Wanted: the bladed rotor body of a 40 mm server fan, 500,000 a year. Heights count from the hub's rim toward the inlet.

- Air: 5.5 l/s against 150 Pa at 13,000 rpm, turning anticlockwise seen from the inlet. Seven fixed vanes follow.
- Duct: radius 18.9 mm at the rim, 19.06 mm at 17.6 mm, then flaring to the inlet face at 20.6 mm.
- A fixed base, 23.3 mm across, ends 0.5 mm below the rim and must stop a hub that is pushed in.
- Motor cup, glued inside: 21.5 mm across, 15.1 mm high, shoulder R4, with a 6 mm hole in its top. Its edge is level with the rim. It brings about 2 mNm and must run true.
- Steel shaft, 2.99 mm across, ending at 17.9 mm: neck 2.6 mm across from 14.2 to 14.9 mm, knurl 2.9 mm above it.
- A 4 mm spring presses on the hub at 13.6 mm with 2.2 N.
- Tools move in straight lines. Air 0 to 60 °C.

Thin blades at 25 m/s tip speed need a stiff, light material. PBT-GF30 V0 is moulded round the shaft, whose neck and knurl lock it in, and is gated at the centre of the nose.

The hub is 23.6 mm across, just enough for the cup and a 0.9 mm wall, and narrows to 14.8 mm at the nose to ease the air in. Its bore closes in on the cup's shoulder and centres it there; five ribs stop the cup at 15.1 mm. A 5.6 mm boss passes the cup's hole and takes the spring. It widens to 5.65 mm at the cup's top and leaves 0.175 mm a side. A 5.9 mm boss would leave only 0.025 mm there, less than a pierced hole can wander from a drawn cup's shoulder, so it might push the cup off centre or jam it.

Five blades share no factor with seven vanes. Their 18.5 mm tip radius leaves about 0.4 to 0.55 mm in the duct. Each sweeps 62° of its 72° pitch, so two straight-pulling halves can part along the blades. Because the hub narrows upward, it is filled out under each blade to let the lower half draw.

Blades are 0.7 mm thick at the edges and 1.1 mm in the middle, with root fillets up to 0.7 mm.

The model, in FreeCAD:

```python
"""Impeller. z = 0 is the hub's rim and z points to the inlet; sizes named _Z count from the fan's outlet face, 7.4 below the rim."""

import math
import FreeCAD as App
import Part
from FreeCAD import Vector

EDGE_R = 0.25
DRAFT, STEP, SHUT_OFF = math.tan(math.radians(0.6)), 0.05, 3.5  # STEP: where the two draws of a wall meet; SHUT_OFF: degrees, where steel shuts on steel
BEARING_BORE = 3
SHAFT_D = BEARING_BORE - 0.01
TUBE_Z = 2.3
TUBE_L = 15.7
SHAFT_Z, SHAFT_L, SHAFT_END, GROOVE_D, GROOVE_W = 0.8, 24.5, 0.3, 1.9, 0.55  # a hub that is pressed in meets the base before the shaft's tip meets the label under the base
KNURL_D, KNURL_L, NECK_D, NECK_W = 2.9, 3, 2.6, 0.7  # the knurl stays under the journal, which is ground centreless
CLIP_T = 0.5
SPRING_L = 3
ROTOR_Z = 7.4
HUB_R, HUB_H, DOME_H, NOSE_R = 11.8, 19.6, 8.5, 7.4
GATE_D, DIMPLE_D, DIMPLE_DEEP, TAG, TAG_R = 1, 2.7, 0.2, (2.2, 1.5), 5.7
BLADES, TIP_R, BLADE_CORNER, EDGE_T, BLADE_T, ROOT_FILLET = 5, 18.5, 0.9, 0.7, 1.1, 0.7
ROOT = (HUB_R, -5, 50, 16, 14.5, 0.55)  # radius, angle of the leading edge, sweep, its height, drop, camber
TIP = (TIP_R, 0, 62, 19, 17.5, 0.45)  # the same at the tip; drop: from leading to trailing edge; camber: the share by which the slope at the trailing edge exceeds the mean
HUB_WALL, NOSE_T, HUB_BOSS_R, RIB_T = 0.9, 1.2, 2.8, 0.8  # the hub's bore closes in on the cup's shoulder and centres it; the boss stays clear of the cup's hole
CUP_H = 15.1
SPRING_Z = TUBE_Z + TUBE_L
GROOVE_AT, NECK_AT = TUBE_Z - CLIP_T - SHAFT_Z, SHAFT_L - KNURL_L - NECK_W
HUB_BOSS_H = SPRING_Z + SPRING_L - ROTOR_Z
SEAM = 55  # degrees, where surfaces of revolution close; on the hub's side a blade's filling hides it


def polar(r, angle, z=0):
    return Vector(r * math.cos(math.radians(angle)), r * math.sin(math.radians(angle)), z)


def turned(*points):
    """A solid of revolution about z, from (radius, height) points."""
    outline = [polar(r, SEAM, z) for r, z in points]
    return Part.Face(Part.makePolygon([*outline, outline[0]])).revolve(Vector(0, 0, 0), Vector(0, 0, 1), 360)


def around(shape, count):
    """Copies of a shape, evenly spaced about z."""
    return [shape.rotated(Vector(0, 0, 0), Vector(0, 0, 1), k * 360 / count) for k in range(count)]


def upright_edges(shape):
    """The edges of a shape that run along z."""
    return [e for e in shape.Edges if abs(e.tangentAt(e.FirstParameter).z) > 0.99]


def make_shaft():
    """A ground journal with the clip's groove; a neck and a knurl key it into the hub."""
    shaft = turned(
        (0, 0),
        (SHAFT_D / 2 - SHAFT_END, 0),
        (SHAFT_D / 2, SHAFT_END),
        (SHAFT_D / 2, SHAFT_L - KNURL_L),
        (KNURL_D / 2, SHAFT_L - KNURL_L),
        (KNURL_D / 2, SHAFT_L - SHAFT_END),
        (KNURL_D / 2 - SHAFT_END, SHAFT_L),
        (0, SHAFT_L),
    )
    for root, at, wide in ((GROOVE_D, GROOVE_AT, GROOVE_W), (NECK_D, NECK_AT, NECK_W)):
        shaft = shaft.cut(turned((root / 2, at), (SHAFT_D, at), (SHAFT_D, at + wide), (root / 2, at + wide)))
    return shaft


def blade_point(line, u):
    """The place on the root or tip line at the share u of the chord, and the blade's thickness along z there."""
    r, lead, sweep, height, drop, camber = line
    slope = drop * (1 - camber + 2 * camber * u) / (r * math.radians(sweep))
    thick = EDGE_T + (BLADE_T - EDGE_T) * 4 * u * (1 - u)
    return polar(r, lead - sweep * u, height - drop * u * (1 - camber + camber * u)), thick * math.hypot(1, slope)


def blade_span(u, side=0):
    """The line across the blade at the share u of the chord, from inside the hub to past the tip: on its front (1), middle or back (-1)."""
    (root, root_t), (tip, tip_t) = blade_point(ROOT, u), blade_point(TIP, u)
    return (
        root - (tip - root) * 0.35 + Vector(0, 0, side * root_t / 2),
        tip + (tip - root) * 0.3 + Vector(0, 0, side * tip_t / 2),
    )


def blade_loft(under=False):
    """A blade, larger than its outline; or all that lies under its middle surface, with sides that lean outward."""
    lean, sections = math.tan(math.radians(SHUT_OFF)), []
    for u in (-0.06, 0.15, 0.37, 0.59, 0.81, 1.03):
        angle = -TIP[2] * u
        down = polar(lean, angle, -1) + polar(lean * (1 - 2 * u), angle + 90)
        top = blade_span(u, 0 if under else 1)
        bottom = [p + down * (p.z + 2) for p in top] if under else blade_span(u, -1)
        sections.append(Part.makePolygon([*top, *bottom[::-1], top[0]]))
    return Part.makeLoft(sections, True, False, False, 8)


def root_fillet(hub, side):
    """The fillet between the hub and a blade's front (1) or back (-1), which runs out toward both edges."""
    sections = []
    for u in (0.02, 0.08, 0.2, 0.35, 0.5, 0.65, 0.8, 0.92, 0.98):
        root, tip = blade_span(u, side)
        outside = Part.makeLine(tip, root).cut(hub).Edges[0]
        corner = outside.valueAt(outside.LastParameter)
        face = min(hub.Faces, key=lambda f: f.distToShape(Part.Vertex(corner))[0])
        normal = face.normalAt(*face.Surface.parameter(corner))
        span, size = (tip - root).normalize(), ROOT_FILLET * (4 * u * (1 - u)) ** 0.25
        wall = normal.cross(Vector(0, 0, side).cross(span)).normalize() * (blade_point(ROOT, u)[1] / BLADE_T)
        a, b = corner + span * size - wall * STEP, corner + wall * size - span * STEP
        back = corner - (span + wall) * (3 * STEP)
        curve = Part.BezierCurve()
        curve.setPoles([a, corner, b])
        sections.append(Part.Wire([curve.toShape(), Part.makeLine(b, back), Part.makeLine(back, a)]))
    return Part.makeLoft(sections, True, False, False, 8)


def blade():
    (a, b), (d, c) = ([blade_point(line, u)[0] for line in (ROOT, TIP)] for u in (0, 1))
    lead, trail = a - (b - a) * 0.3, d - (c - d) * 0.3
    middle = polar(TIP_R, TIP[1] - TIP[2] / 2)
    b, lead, trail, c = [Vector(p.x, p.y, 0) for p in (b, lead, trail, c)]
    outline = Part.Wire([Part.makePolygon([b, lead, trail, c]), Part.Arc(c, middle, b).toShape()])
    one = Part.Face(outline).extrude(Vector(0, 0, HUB_H))
    corners = [e for e in upright_edges(one) if math.hypot(e.CenterOfMass.x, e.CenterOfMass.y) > HUB_R]
    one = one.makeFillet(BLADE_CORNER, corners).common(blade_loft()).Solids[0]
    front = max(sorted(one.Faces, key=lambda f: f.Area)[-2:], key=lambda f: f.CenterOfMass.z)
    return one.makeFillet(EDGE_R, front.Edges)


def dome(wall=0, nose=0, draft=DRAFT):
    """The hub's outside, or the room that lies a wall inside it."""
    r, top, waist = HUB_R - wall, HUB_H - nose, HUB_H - DOME_H
    foot, shoulder = polar(r, SEAM), polar(r - waist * draft, SEAM, waist)
    end = polar(NOSE_R - wall / 2, SEAM, top)
    # the arc leaves the side tangentially, so its middle lies halfway between tangent and chord
    chord = end - shoulder
    toward = (shoulder - foot).normalize() + chord * (1 / chord.Length)
    middle = shoulder + toward * (chord.dot(chord) / (2 * toward.dot(chord)))
    outline = Part.Wire(
        [
            Part.makePolygon([end, Vector(0, 0, top), Vector(0, 0, 0), foot, shoulder]),
            Part.Arc(shoulder, middle, end).toShape(),
        ]
    )
    return Part.Face(outline).revolve(Vector(0, 0, 0), Vector(0, 0, 1), 360)


def hub_fill():
    """Under each blade the hub is filled out to this cone, which draws toward the rim."""
    return turned((0, 0), (HUB_R + STEP, 0), (HUB_R + STEP + 1.5 * HUB_H * DRAFT, HUB_H), (0, HUB_H))


def hub_room():
    """The hollow of the hub, with the shaft's boss and the ribs that the cup seats on."""
    boss = turned((0, HUB_BOSS_H), (HUB_BOSS_R, HUB_BOSS_H), (HUB_BOSS_R + 0.1, HUB_H), (0, HUB_H))
    start, low = HUB_R / 2 + 1 - (HUB_R - 2.4) / 2, RIB_T / 2
    high = low + (HUB_H - CUP_H) * math.tan(math.radians(1))
    section = Part.makePolygon(
        [
            Vector(start, -low, CUP_H),
            Vector(start, low, CUP_H),
            Vector(start, high, HUB_H),
            Vector(start, -high, HUB_H),
            Vector(start, -low, CUP_H),
        ]
    )
    rib = Part.Face(section).extrude(Vector(HUB_R - 2.4, 0, 0))
    return dome(HUB_WALL, NOSE_T, 1.25 * DRAFT).cut(boss).cut(around(rib, BLADES))


def nose_marks():
    """The dimple round the gate, and the small rectangular recess."""
    floor = HUB_H - DIMPLE_DEEP
    dimple = turned((GATE_D / 2, floor), (DIMPLE_D / 2, floor), (DIMPLE_D / 2, HUB_H), (GATE_D / 2, HUB_H))
    tag = Part.makeBox(*TAG, DIMPLE_DEEP, Vector(-TAG_R - TAG[0] / 2, -TAG[1] / 2, floor))
    tag = tag.makeFillet(0.3, upright_edges(tag))
    return dimple.fuse(tag)


def make_impeller():
    under = hub_fill().common(blade_loft(under=True))
    fillets = around(root_fillet(dome(), 1), BLADES) + around(root_fillet(hub_fill(), -1), BLADES)
    return (
        dome()
        .fuse(around(under, BLADES))
        .removeSplitter()
        .fuse(around(blade(), BLADES))
        .fuse(fillets)
        .cut(hub_room())
        .cut(nose_marks())
        .cut(make_shaft().translated(Vector(0, 0, SHAFT_Z - ROTOR_Z)))
    )


result = make_impeller()
Part.show(result)
```
